Two leads from a robot's camera head go down a hollow upright spindle to plugs that sit inside it. Rain must not follow them, and a tug on a lead must not reach the plugs.

Datum: the spindle's axis. The bore is 9 mm, smooth, and open at the top, with at least 8 mm of free depth above the plugs. The camera's lead is round, 3 mm, and comes down at x −1.7. The servo's is a flat three-core lead that bunches to about 2.4 mm, at x 2.2. Both leads arrive with their plugs on, the smaller 5.7 × 3.8 mm, and these can't be taken off.

The leads turn with the spindle, so nothing slides here. The piece must come out by hand for repairs. Outdoor use; 60 a year.

Plugs of 5.7 × 3.8 mm won't pass holes that grip the leads, so each lead has to enter from the side. A disc of soft EPDM, cut from 3 mm sheet, does that. It has a 3 mm hole and a 2.4 mm hole, each with a slit out to the rim.

The disc is 9.6 mm across for the 9 mm bore. Pressing it in shortens its rim by about 1.9 mm, which closes both 0.3 mm slits and tightens the rubber on the leads. That grip takes a light tug; a hard one is to be tested.

The holes lie where the leads come down, with 1.2 mm of rubber between them and at least 1.4 mm outside. Round holes can't fill the gaps between the flat lead's three cores, so a little butyl putty goes in there. EPDM stands weather, and the disc pulls out again.

CAD program (FreeCAD, mm):

```python
"""Spindle bung."""

import FreeCAD as App
import Part
from FreeCAD import Vector

BUNG_D = 9.6
BUNG_T = 3
BUNG_SLIT = 0.3  # lets a lead in from the side, and closes in the bore
CAMERA_LEAD_X, TILT_LEAD_X, TILT_LEAD_HOLE = -1.7, 2.2, 2.4  # the flat lead's three cores are bunched here
SIGNAL = 3

bung = Part.makeCylinder(BUNG_D / 2, BUNG_T)
for x, diameter, slit_start in (
    (CAMERA_LEAD_X, SIGNAL, CAMERA_LEAD_X - BUNG_D),
    (TILT_LEAD_X, TILT_LEAD_HOLE, TILT_LEAD_X),
):
    bung = bung.cut(Part.makeCylinder(diameter / 2, BUNG_T, Vector(x, 0, 0)))
    bung = bung.cut(Part.makeBox(BUNG_D, BUNG_SLIT, BUNG_T, Vector(slit_start, -BUNG_SLIT / 2, 0)))

result = bung.removeSplitter()
Part.show(result)
```
